Design the housing that closes a servomotor's rear end, 2,000 a year, sealed against spray and up to 125 °C. Datum: joint face and motor axis, x left seen from the front, y up. Ahead, it enters a 134 mm bore 8 deep in a housing 145 mm square, whose corners step in beside 95 mm faces; M6 screws at (±62, ±37) clamp it and a 4 mm dowel at (42.5, −68.5) clocks it. A steel bearing sleeve, 58.1 mm outside and 20 long, starts 19.5 ahead and brings 1.3 kN; the 25 mm shaft runs on through the end wall to the brake. A 106 mm brake, 28 N m, sits 8.5 behind on M5 screws (95 mm circle, 45 degrees); the encoder ends at 74.5. A 19 × 10 mm plug passes rearward at (0, 51). An M4 earth screw sits at (25, 56). Two cable sockets, 26 mm square with 18 mm bores and M3 screws on 19.8 mm, stand 74.5 above the axis at x −20.5 and 20.5, 23.5 and 57.5 behind. The rear cover's M3 screws lie at (±43.3, ±69.5).

So many seats and openings in one cup suit a die casting, and 2,000 a year carries the die. A380 fills side walls of about 4 mm well. The cup opens rearward and is 81.5 mm long outside, with 0.6 degrees of draft outside and 1.2 inside.

The end wall is 5 mm thick. A neck stands forward from it, free all round, so the pressed sleeve closes evenly. The 134 mm register has an O-ring groove. Since the M6 holes lie outside that ring, each gets a flat spot face for a sealing washer.

Four pads carry the brake, and ribs turned to 106.1 mm centre it. A window, 27 × 17 mm at its front, lets the plug through. The roof is cast with stock and milled level for the sockets' seals. The sockets' eight M3 holes run through it into the room, so their screws go in with thread sealant. The earth boss is spot-faced and kept free of paint. At the rear a 3.2 mm rebate takes the cover, and the room's wall passes inside the cover screws, so a seal on it leaves their holes outside.

The model, in FreeCAD:

```python
"""Rear housing.

z = 0 lies on the joint face, with z rearward. Stations such as PAD_AT, and those in SOCKETS, count from the motor's front flange, 271.5 ahead of it.
The first number of each socket runs to the right seen from the front, against x.
"""

import math
import FreeCAD as App
import Part
from FreeCAD import Vector

BOLT_ANGLES = (45, 135, 225, 315)
EDGE, FINE_EDGE, LEAD_IN = 0.5, 0.3, 1
FRAME, FACE_W, TUBE_D, CORNER_R = 145, 95, 143.6, 1
REAR_AT, REAR_END = 271.5, 353
REGISTER_D = 134
REGISTER_H = 7
REGISTER_PLAY = 0.08
CORD_GROOVE_D = 130.8
CORD_GROOVE_W = 2.65
CORD_GROOVE_AT = 2
TIE_X = 62
TIE_Y = 37
TIE_HOLE = 6.6
WASHER_SEAT_D = 10.2
WASHER_SEAT_DEPTH = 0.5
DOWEL_SPOT = (42.5, -68.5)
DOWEL_DEPTH = 7
DOWEL_HOLE = 4.3
REAR_HEIGHT, REAR_L, REAR_CORNER_R = 149, REAR_END - REAR_AT, 1.5
DIE_STOCK, DRAFT_OUT, DRAFT_IN, DRAFT_BOSS, DRAFT_REBATE = 0.5, 0.6, 1.2, 4, 5
WALL, ROOF, FLOOR, ROOM_R, DIE_R = 4.5, 5.5, 5, 3, 1
SLEEVE_D = 58
SLEEVE_AT = 252
SLEEVE_END = 272
NECK_D = 67
FLOOR_HOLE = 42
WINDOW, WINDOW_Y, WINDOW_DRAFT = (27, 17, 5), 51, 4.5  # width, height and corner: the stator's plug passes through
PAD_D, PAD_AT, RIB_T, RIB_TOP = 11, 280, 4, 283  # seat of the brake
EARTH_SPOT, EARTH_AT, EARTH_SCREW = (25, 56), 286, (4, 8)  # the boss is spot-faced and kept free of paint
COLUMN_X = 43.3
COLUMN_Y = 69.5
COLUMN_D = 7
COVER_SCREW = (3, 8)
LIP = 1.8
GASKET_LEAD = (1.5, 22)  # length and angle of the wall's lead-in for the cover's seal
REBATE, CORE_PIN_D, CORE_PIN_L = 3.2, 3.6, 7
SOCKETS = {"power": (20.5, 295, -16), "signal": (-20.5, 329, 0)}
SOCKET_PITCH = 19.8
SOCKET_SCREW = (3, 10)
SOCKET_HOLE = 18
BRAKE_D = 106
BRAKE_CIRCLE = 95
BRAKE_SCREW = (5, 45)
BRAKE_PLAY = 0.1
LEDGE_AT = REAR_END - REBATE
WASHER_AT = REAR_AT + FLOOR - WASHER_SEAT_DEPTH


def slope(degrees):
    return math.tan(math.radians(degrees))


def polar(r, degrees):
    return r * math.cos(math.radians(degrees)), r * math.sin(math.radians(degrees))


def corners(x, y):
    return [(x, y), (-x, y), (-x, -y), (x, -y)]


def diagonals(circle):
    return [polar(circle / 2, angle) for angle in BOLT_ANGLES]


def outline(points, z=0.0):
    """A closed outline at z; a third number rounds that corner."""
    spots = [Vector(p[0], p[1], z) for p in points]
    bends = []
    for i, p in enumerate(points):
        radius = p[2] if len(p) == 3 else 0
        back = (spots[i - 1] - spots[i]).normalize()
        ahead = (spots[(i + 1) % len(spots)] - spots[i]).normalize()
        half = back.getAngle(ahead) / 2
        reach = radius / math.tan(half)
        middle = (back + ahead).normalize() * (radius / math.sin(half) - radius)
        bends.append((radius, spots[i] + back * reach, spots[i] + middle, spots[i] + ahead * reach))
    edges = []
    for i, (radius, start, middle, end) in enumerate(bends):
        edges.append(Part.LineSegment(bends[i - 1][3], start).toShape())
        if radius > 0:
            edges.append(Part.Arc(start, middle, end).toShape())
    return Part.Wire(edges)


def inset(points, distance):
    """A counter-clockwise outline moved inward evenly, its rounded corners with it."""
    moved = []
    for i, (x, y, *radius) in enumerate(points):
        x0, y0 = points[i - 1][:2]
        x1, y1 = points[(i + 1) % len(points)][:2]
        a = Vector(y0 - y, x - x0, 0).normalize()
        b = Vector(y - y1, x1 - x, 0).normalize()
        step = (a + b) * (distance / (1 + a.dot(b)))
        change = math.copysign(distance, a.cross(b).z)
        moved.append((x + step.x, y + step.y, *[r - change for r in radius]))
    return moved


def drafted(points, z, height, draft):
    """An outline at z that narrows over its height; a negative height runs toward the front."""
    far = inset(points, abs(height) * slope(draft))
    return Part.makeLoft([outline(points, z), outline(far, z + height)], True, True)


def revolved(points):
    """A round piece from the (r, z) corners of its half section."""
    spots = [Vector(r, 0, z) for r, z in points]
    face = Part.Face(Part.makePolygon(spots + spots[:1]))
    return face.revolve(Vector(0, 0, 0), Vector(0, 0, 1), 360)


def frame_corners(height=FRAME, grow=0.0, outer=CORNER_R, inner=CORNER_R):
    """The square with stepped corners, grown evenly all round."""
    a, b, w = FRAME / 2 + grow, height / 2 + grow, FACE_W / 2 + grow
    n = math.sqrt((TUBE_D / 2) ** 2 - (FACE_W / 2) ** 2) + grow * slope(22.5)
    quarter = [(a, w, outer), (n, w, inner), (w, n, inner), (w, b, outer)]
    half = quarter + [(-x, y, r) for x, y, r in reversed(quarter)]
    return half + [(-x, -y, r) for x, y, r in half]


def tap_drill(thread):
    return thread - {3: 0.5, 4: 0.7, 5: 0.8, 6: 1, 8: 1.2}[thread]


def blind_hole(d, depth, thread=0, thread_depth=0):
    """A drilled hole with its point, sunk along -z; a thread stands at its major diameter."""
    mouth = [(thread / 2, 0), (thread / 2, -thread_depth), (d / 2, -thread_depth)] if thread else [(d / 2 + 0.3, 0), (d / 2, -0.3)]
    return revolved([(0, 0), *mouth, (d / 2, -depth), (0, -depth - d / 2 * slope(31))])


def tapped_hole(thread, depth):
    return blind_hole(tap_drill(thread), depth + 2, thread, depth)


def register_outline(way):
    """Spigot with O-ring groove and lead-in, from its shoulder at z = 0 along way."""
    r, g, a, b = (REGISTER_D - REGISTER_PLAY) / 2, CORD_GROOVE_D / 2, CORD_GROOVE_AT, CORD_GROOVE_AT + CORD_GROOVE_W
    return [(x, way * z) for x, z in [(r, 0), (r, a), (g, a), (g, b), (r, b), (r, REGISTER_H - LEAD_IN), (r - EDGE, REGISTER_H)]]


def rebate_corners(grow=0.0):
    """Outline of the cover's rebate at its ledge."""
    rim = REAR_L * slope(DRAFT_OUT)
    return frame_corners(REAR_HEIGHT - 2 * rim, rim - LIP + grow, ROOM_R + grow, ROOM_R - grow)


def past_screws(points, distance):
    """An outline whose upper and lower corners are cut off, this far inside the cover's screws."""
    top, line = max(y for _, y, _ in points), COLUMN_X + COLUMN_Y - distance * math.sqrt(2)
    led = []
    for x, y, r in points:
        cut = [(x, math.copysign(line - abs(x), y), r), (math.copysign(line - top, x), y, r)]
        led += [(x, y, r)] if abs(y) < top else cut if x * y > 0 else cut[::-1]
    return led


def room_corners(grow=0.0):
    """Outline of the rear housing's room at its ledge."""
    room = (LEDGE_AT - REAR_AT - FLOOR) * slope(DRAFT_IN) + grow
    return past_screws(frame_corners(REAR_HEIGHT + 2 * (WALL - ROOF), room - WALL, max(ROOM_R + room, 2), ROOM_R - grow), COLUMN_D / 2 - grow)


def draw_down(points, z, depth, draft):
    """An outline at z that narrows toward the front."""
    return drafted(points, z, -depth, draft)


def window_corners():
    width, height, corner = WINDOW
    return [(x, WINDOW_Y + y, corner) for x, y in corners(width / 2, height / 2)]


def rear_casting():
    """The die casting with its machining stock; it parts at the rear rim."""
    s, ledge, t = DIE_STOCK, LEDGE_AT - REAR_AT, slope(DRAFT_BOSS)
    pad, neck, seat = PAD_AT - REAR_AT, SLEEVE_AT - REAR_AT - s, SLEEVE_END - REAR_AT - s
    lead, flare = GASKET_LEAD
    rim = [(x, y + s * (y > REAR_HEIGHT / 2), REAR_CORNER_R) for x, y, _ in frame_corners(REAR_HEIGHT, REAR_L * slope(DRAFT_OUT))]
    casting = draw_down(rim, REAR_L, REAR_L + s, DRAFT_OUT)
    casting = casting.cut(draw_down(room_corners(), ledge, ledge - FLOOR, DRAFT_IN))
    casting = casting.cut(draw_down(rebate_corners(REBATE * slope(DRAFT_REBATE)), REAR_L, REBATE, DRAFT_REBATE))
    casting = casting.cut(draw_down(room_corners(lead * slope(flare)), ledge, 1.5 * lead, flare))
    # register ring and bearing neck
    ring, ring_bore = REGISTER_D / 2 + s, REGISTER_D / 2 - ROOF
    casting = casting.fuse(revolved([(ring + REGISTER_H * t, 0), (ring, -REGISTER_H - s), (ring_bore + REGISTER_H * t, -REGISTER_H - s), (ring_bore, 0)]))
    casting = casting.fuse(revolved([(0, 0), (NECK_D / 2 - neck * t / 2 + 2, 0), (NECK_D / 2 - neck * t / 2, -2.5), (NECK_D / 2, neck), (0, neck)]))
    casting = casting.cut(revolved([(0, neck), (SLEEVE_D / 2 - s / 2, neck), (SLEEVE_D / 2 - s / 2 + neck * t * 0.55, seat),
                                    (FLOOR_HOLE / 2 + FLOOR * t * 1.5, seat), (FLOOR_HOLE / 2, FLOOR), (0, FLOOR)]))
    # pads and centring ribs of the brake, earth boss
    near, far, half = BRAKE_CIRCLE / 2, (TUBE_D - WALL) / 2, (RIB_T + 1) / 2
    rib = drafted([(near, -half), (far, -half), (far, half), (near, half)], FLOOR, RIB_TOP - REAR_AT - FLOOR, DRAFT_REBATE)
    boss = Part.makeCone(PAD_D / 2 + EDGE, PAD_D / 2, pad + s - FLOOR, Vector(near, 0, FLOOR))
    for angle in BOLT_ANGLES:
        casting = casting.fuse([piece.rotated(Vector(0, 0, 0), Vector(0, 0, 1), angle) for piece in (rib, boss)])
    casting = casting.fuse(Part.makeCone(PAD_D / 2 - EDGE, EARTH_SCREW[0], EARTH_AT + s - REAR_AT - FLOOR, Vector(*EARTH_SPOT, FLOOR)))
    casting = casting.removeSplitter()
    foot = [e for e in casting.Edges
            if abs(e.CenterOfMass.z - FLOOR) < 0.01 and math.hypot(e.CenterOfMass.x, e.CenterOfMass.y) > FLOOR_HOLE / 2 + 1]
    casting = casting.makeFillet(DIE_R, foot)
    casting = casting.cut([Part.makeCone(CORE_PIN_D / 2, CORE_PIN_D / 2 - CORE_PIN_L * t, CORE_PIN_L, Vector(x, y, -s))
                           for x, y in corners(*DOWEL_SPOT) + diagonals(BRAKE_CIRCLE)])  # cored where metal gathers
    return casting.cut(drafted(window_corners(), -s, FLOOR + s, WINDOW_DRAFT))


def socket_screw_spots():
    """Across and along the rear housing's roof."""
    return [(-side + x, at - REAR_AT + z) for side, at, _ in SOCKETS.values() for x, z in corners(SOCKET_PITCH / 2, SOCKET_PITCH / 2)]


def rear_outline(z, grow):
    """Outline of the rear housing, with its roof milled level, at z behind the joint face."""
    draft = (REAR_L - z) * slope(DRAFT_OUT)
    points = frame_corners(REAR_HEIGHT, z * slope(DRAFT_OUT) + grow, REAR_CORNER_R - draft + grow, REAR_CORNER_R + draft - grow)
    return [(x, min(y, REAR_HEIGHT / 2 + grow), r) for x, y, r in points]


pad, neck, seat, top = PAD_AT - REAR_AT, SLEEVE_AT - REAR_AT, SLEEVE_END - REAR_AT, REAR_HEIGHT / 2
pilot, rib, bevel = (BRAKE_D + BRAKE_PLAY) / 2, RIB_TOP - REAR_AT, FINE_EDGE + 1
housing = rear_casting()
housing = housing.cut(revolved([(FRAME, 0), *register_outline(-1), (NECK_D / 2 + 5, -REGISTER_H), (NECK_D / 2 + 5, neck), (SLEEVE_D / 2 + EDGE, neck),
                                (SLEEVE_D / 2, neck + LEAD_IN), (SLEEVE_D / 2, seat), (0, seat), (0, 2 * neck), (FRAME, 2 * neck)]))
housing = housing.cut(revolved([(0, pad), (pilot, pad), (pilot, rib - EDGE), (pilot + EDGE, rib), (0, rib)]))
housing = housing.cut(Part.makeBox(FRAME, 5, 2 * REAR_L + 2, Vector(-FRAME / 2, top, -REAR_L - 1)))

# broken edges: round the joint face, round the rim, and along both sides of the roof
for end, way in ((0, -1), (REAR_L, 1)):
    start = end - way * bevel
    slab = Part.makeBox(2 * FRAME, 2 * FRAME, bevel, Vector(-FRAME, -FRAME, min(start, end)))
    housing = housing.cut(slab.cut(drafted(rear_outline(end, bevel - FINE_EDGE), start, way * bevel, 45)))
for side in (1, -1):
    wedge = [(side * (FACE_W / 2 + x), top + y) for x, y in ((-bevel, bevel - FINE_EDGE), (bevel - FINE_EDGE, -bevel), (bevel, bevel))]
    housing = housing.cut(Part.Face(outline(wedge)).extrude(Vector(side * slope(DRAFT_OUT), 0, 1) * (REAR_L + 1)))

housing = housing.cut([Part.makeCylinder(TIE_HOLE / 2, pad + 2, Vector(x, y, -1)) for x, y in corners(TIE_X, TIE_Y)])
spots = [(x, y, WASHER_AT - REAR_AT) for x, y in corners(TIE_X, TIE_Y)] + [(*EARTH_SPOT, EARTH_AT - REAR_AT)]  # spot faces
housing = housing.cut([Part.makeCylinder(WASHER_SEAT_D / 2, 2 * DIE_R, Vector(*spot)) for spot in spots])
housing = housing.cut([Part.makeCylinder(BRAKE_SCREW[0] / 2, pad + 2, Vector(x, y, -1)) for x, y in diagonals(BRAKE_CIRCLE)])

dowel = blind_hole(DOWEL_HOLE, DOWEL_DEPTH + 1).rotated(Vector(0, 0, 0), Vector(1, 0, 0), 180)
housing = housing.cut(dowel.translated(Vector(*DOWEL_SPOT, 0)))
housing = housing.cut(tapped_hole(EARTH_SCREW[0], EARTH_SCREW[1] + 1).translated(Vector(*EARTH_SPOT, EARTH_AT - REAR_AT)))
cover_hole = tapped_hole(COVER_SCREW[0], COVER_SCREW[1] - 2)
housing = housing.cut([cover_hole.translated(Vector(x, y, LEDGE_AT - REAR_AT)) for x, y in corners(COLUMN_X, COLUMN_Y)])

roof_holes = [(-side, at - REAR_AT, SOCKET_HOLE / 2) for side, at, _ in SOCKETS.values()]
roof_holes += [(x, z, SOCKET_SCREW[0] / 2) for x, z in socket_screw_spots()]
housing = housing.cut([Part.makeCylinder(r, ROOF + 1, Vector(x, top, z), Vector(0, -1, 0)) for x, z, r in roof_holes])

result = housing
Part.show(result)
```
